On one arm of a scanning goniometer, a small head must hold a circuit board with two photodiodes in line with two reflected beams, and keep each beam's light from the other diode.

Measure r outward along the arm from the pivot, and s from the beams' middle plane. The beams run along r at s +4.5 and -4.5; each spot is at most 0.7 x 2.5 mm. The arm's flat face is at s -25. It offers an M4 screw at r 61, reaching 6 mm in, and two 3 mm pins at r 55 and 67, standing 6 mm proud.

The board closes the outer end. Its diodes fit circles of 8 mm, and its two M3 screws are at s ±12. A clip for the board's lead needs an M4 screw at r 56, s 14, on the side facing the other arm.

A cover runs at s 23. The arm sweeps 38° in 2 s, so keep the head light. Yearly need: 40.

Alignment comes from the two pins, 12 mm apart along the arm: they point the head at the pivot, and the single M4 screw between them only clamps. The pin holes are reamed 3.02 and 7 deep for pins that stand 6 proud.

A milled block of 6061 keeps bores and pin holes true to each other. It is 18 mm along the arm, 12 wide and 43 long, from the arm's face to s 18, which leaves 5 mm to the cover. It weighs about 22 g.

Each beam has its own 5 mm bore. That passes the 2.5 mm spot with room for aiming error, and leaves 4 mm of metal between the channels. At the outer end each bore opens to 8.1 mm, 3 deep, for the diode; the board then covers both. Black anodising cuts reflections from the bore walls.

Tapped holes take the board's two M3 screws and the clip's M4, so the lead is held on the head itself and doesn't tug at its plug.

CAD program (FreeCAD, mm):

```python
"""Detector head."""

import FreeCAD as App
import Part
from FreeCAD import Vector

BLADE_T = 8
DETECTOR_ARM_X = 33
HEAD_SPAN = (52, 70)
HEAD_HALF = 6
HEAD_X = -18
HEAD_SCREW = 61
HEAD_DOWELS = (55, 67)
CHANNEL_X = 4.5
BAFFLE = 5
DIODE_ROOM = (8.1, 3)
DETECTOR_SCREW_X = 12
CLIP_SCREW = 9.5
CLIP_AT = (56, 4.5)  # r and s of the lead's axis in its clip; the clip's screw lies CLIP_SCREW farther along s
PITCH = {2.5: 0.45, 3: 0.5, 4: 0.7, 8: 1.25}
RUN_OUT = 2
LEAD_IN = 0.3
PRESS = 0.02
DOWEL_SLIP = 3 + PRESS
X, Y, Z = Vector(1, 0, 0), Vector(0, 1, 0), Vector(0, 0, 1)


def block(x, y, z):
    """A box between three pairs of limits."""
    size = [abs(b - a) for a, b in (x, y, z)]
    return Part.makeBox(*size, Vector(min(x), min(y), min(z)))


def holes(shape, places, way, d, depth, lead_in=0):
    """Holes that start at places and run along way, with a chamfer at the mouth."""
    for at in places:
        shape = shape.cut(Part.makeCylinder(d / 2, depth, Vector(*at), way))
        if lead_in:
            shape = shape.cut(Part.makeCone(d / 2 + lead_in, d / 2, lead_in, Vector(*at), way))
    return shape


def tapped(shape, places, way, d, depth):
    """Blind threads, with the core hole running on beyond them."""
    shape = holes(shape, places, way, d, depth)
    return holes(shape, places, way, d - PITCH[d], depth + RUN_OUT)


def head_seat(shape, z, way):
    """The end that lies on the arm; two dowels point the head at the pivot."""
    shape = tapped(shape, [(HEAD_SCREW, 0, z)], way, 4, 8)
    return holes(shape, [(u, 0, z) for u in HEAD_DOWELS], way, DOWEL_SLIP, 7, LEAD_IN)


bores = [(HEAD_SPAN[1], 0, side * CHANNEL_X) for side in (-1, 1)]
head = block(HEAD_SPAN, (-HEAD_HALF, HEAD_HALF), (BLADE_T - DETECTOR_ARM_X, -HEAD_X))
head = holes(head, bores, -X, *DIODE_ROOM)
head = holes(head, bores, -X, BAFFLE, HEAD_SPAN[1] - HEAD_SPAN[0])
head = tapped(head, [(HEAD_SPAN[1], 0, side * DETECTOR_SCREW_X) for side in (-1, 1)], -X, 3, 6)
head = tapped(head, [(CLIP_AT[0], HEAD_HALF, CLIP_AT[1] + CLIP_SCREW)], -Y, 4, 8)
head = head_seat(head, BLADE_T - DETECTOR_ARM_X, Z)

result = head
Part.show(result)
```
